A brush carrier on our sweeper rises and falls on two vertical rods, ground to 25 mm. Please design the tube that guides one rod; 300 are needed each year.

Heights are above the road. The tube is held by the 3 mm deck at 460 to 463 and by a 6 mm bracket at 394 to 400, and both will be cut to your outside diameter. The rod runs in flanged plastic bushes, 25 × 28 × 21.5 with a 35 mm flange 1.5 thick, one from each end. You have from 300 to 500 in height. The carrier pushes the rod sideways with up to 200 N, at a height of 158 with new brushes and down to 118 in hollows and as they wear. Grit and water are about, and the rod must never bind.

Binding is the risk, so the two bushes should stand well apart. I make the tube 120 long, from 350 to 470, which puts the bushes' middles 100 apart. With the carrier right down, the 200 N push acts 242 below the lower one, so the upper bush takes 484 N and the lower 684 N. On 25 × 20 mm that is 1.4 MPa, light for plastic.

The tube is turned from S235 and bored 28 right through, so both bush seats come from one bore and line up. The outside is 38. After the 1 mm chamfer the end face still measures 36 across, so the 35 mm flange rests on it fully.

The 5 mm wall takes the welds to deck and bracket. They can still pull the bore, so it is welded on a mandrel, and the bushes go in afterwards. Small chamfers inside lead them in.

CAD program (build123d, mm):

```python
"""Guide sleeve. It stands on z = 0, which is 350 above the road."""

import math
from build123d import *

GUIDE_D = 25
GUIDE_Z = (350, 470)
SLEEVE_D = 38


def path(corners, closed=False):
    """Lines through corners (u, v) or (u, v, radius)."""
    points, runs = [Vector(c[0], c[1]) for c in corners], []
    for k, (corner, p) in enumerate(zip(corners, points)):
        if len(corner) < 3 or not corner[2]:
            runs.append([p])
            continue
        a, b = (points[k - 1] - p).normalized(), (points[(k + 1) % len(points)] - p).normalized()
        half, r = math.acos(a.dot(b)) / 2, corner[2]
        runs.append([p + a * (r / math.tan(half)), p + (a + b).normalized() * (r / math.sin(half) - r), p + b * (r / math.tan(half))])
    edges = []
    for run, following in zip(runs, runs[1:] + [runs[0] if closed else None]):
        if len(run) == 3:
            edges.append(Edge.make_three_point_arc(*run))
        if following and (following[0] - run[-1]).length > 1e-6:
            edges.append(Edge.make_line(run[-1], following[0]))
    return Wire(edges)


def outline(*corners):
    return Face(path(corners, closed=True))


def turned(*corners, on=Location(), mode=Mode.ADD):
    """Revolves corners (diameter, z) or (diameter, z, chamfer) about z."""
    points, profile = [Vector(c[0] / 2, c[1]) for c in corners], []
    for k, (c, p) in enumerate(zip(corners, points)):
        profile += [p + (q - p).normalized() * c[2] for q in (points[k - 1], points[(k + 1) % len(points)])] if len(c) > 2 else [p]
    domed(*[(p.X, p.Y) for p in profile], on=on, mode=mode)


def domed(*corners, on=Location(), mode=Mode.ADD):
    """Revolves corners (radius, z) or (radius, z, fillet) about z."""
    revolve(on * (Plane.XZ * outline(*corners)), Axis(on.position, Plane(on).z_dir), mode=mode)


def bush_tube(d, length):
    turned((d + 3, 0, 0.5), (SLEEVE_D, 0, 1), (SLEEVE_D, length, 1), (d + 3, length, 0.5))


with BuildPart() as sleeve:
    bush_tube(GUIDE_D, GUIDE_Z[1] - GUIDE_Z[0])

result = sleeve.part
```
